The top tray of a serving robot is weighed by a load cell, which must stand 18.5 to 20 mm above the top frame so that the tray clears the rim around it. This block goes between them. Origin: the cell's centre; x along the cell, mm.
- Cell: 130 × 30 underside, which bears only from x = −65 to −40 and is cut back 2 mm from there on, so that the cell can sag; M6 threads at (−53, ±7.5). At (−44, 0) a 3 mm dowel passes down into the frame; at (−61, 0) a locating pin reaches 4 mm down, its 2.98 mm head relieved along x.
- Frame: 6.6 holes under the M6 threads and at (40, 0), and at (−61, 0) a pin whose 3.98 mm head, also relieved along x, stands 4 mm up.
- An M5 set screw at (40, 0) must limit the cell's sag; it is adjusted from below.
- Load: 125 N at the cell's centre. The tray must stay square.
- 2,000 a year.

Flat bar of 31.75 × 19.05 mm already has the right height and covers the 30 mm cell, so only the ends are sawn, at 130 mm. 6063-T6 is ample: the load makes 125 × 53 = 6.6 N m, taken by the full width of the block.

Long M6 screws pass through 6.6 mm holes into the cell and clamp frame, block and cell in one go. The block itself needs no threads for them.

Squareness comes from the pins. A reamed 3.02 mm hole lets the dowel run through from cell to frame, so block tolerances do not add up there. A second one takes the cell's locating pin from above. Underneath, the same hole widens to 4.02 mm for 4.3 mm of depth. The frame's larger pin head fits in there and is shut in, so it cannot work its way out.

The M5 hole is tapped right through, so a key can reach the set screw from below.

The model, in build123d:

```python
"""Cell riser. Its underside, which lies on the frame, is z = 0."""

import math
from build123d import *

CLEAR = {3: 3.4, 4: 4.5, 5: 5.5, 6: 6.6, 8: 9}  # ISO 273 clearance holes
CELL_L = 130
CELL_HOLES = (106, 15)
OVERLOAD_X = 40
DOWEL_X = (44, 61)
DOWEL_FREE = 3.02
RISER_W = 31.75
RISER_H = 19.05
RISER_PIN_HOLE = (4.02, 4.3, 3.8, 4.8)
CUT = Mode.SUBTRACT
SIDES = (-1, 1)


def sin(degrees):
    return math.sin(math.radians(degrees))


def tan(degrees):
    return math.tan(math.radians(degrees))


def grid(width, height, x=0, y=0):
    """The four corners of a hole pattern."""
    return [(x + a * width / 2, y + b * height / 2) for a in SIDES for b in SIDES]


def path(rows, closed=True):
    """Lines and arcs through rows (x, y) or (x, y, corner radius)."""
    points, corners = [Vector(r[0], r[1]) for r in rows], []
    for k, (row, p) in enumerate(zip(rows, points)):
        if len(row) < 3:
            corners.append([p])
            continue
        a, b = (points[k - 1] - p).normalized(), (points[(k + 1) % len(rows)] - p).normalized()
        half = a.get_angle(b) / 2
        reach = row[2] / tan(half)
        corners.append([p + a * reach, p + (a + b).normalized() * (row[2] / sin(half) - row[2]), p + b * reach])
    edges = []
    for k, corner in enumerate(corners):
        if len(corner) == 3:
            edges.append(Edge.make_three_point_arc(*corner))
        if closed or k < len(rows) - 1:
            edges.append(Edge.make_line(corner[-1], corners[(k + 1) % len(rows)][0]))
    return edges


def shape(rows):
    """The face inside such a path."""
    area = sum(a[0] * b[1] - b[0] * a[1] for a, b in zip(rows, [*rows[1:], rows[0]]))
    return Face(Wire(path(rows if area > 0 else rows[::-1])))


def turned(rows):
    """A profile of rows (radius, z) revolved about z."""
    return Solid.revolve(Plane.XZ * shape(rows), 360, Axis.Z)


CELL_FIXED = grid(*CELL_HOLES)[:2]
DOWELS_FIXED, DOWELS_LIVE = ([(s * x, 0) for x in DOWEL_X] for s in SIDES)


def holes(*sets):
    """Circles for sets (diameter, places); a hole at a thread's own diameter is tapped."""
    return [Face(Wire.make_circle(d / 2, Plane((x, y, 0)))) for d, places in sets for x, y in places]


ream, deep, pilot, end = RISER_PIN_HOLE
with BuildPart() as riser:
    with BuildSketch():
        Rectangle(CELL_L, RISER_W)
        add(holes((CLEAR[6], CELL_FIXED), (5, [(OVERLOAD_X, 0)]), (DOWEL_FREE, DOWELS_FIXED)), mode=CUT)
    extrude(amount=RISER_H)
    add(Pos(*DOWELS_FIXED[1]) * turned([(0, 0), (ream / 2, 0), (ream / 2, deep), (pilot / 2, deep), (pilot / 2, end), (0, end + pilot / 2 / tan(59))]), mode=CUT)

result = riser.part
```
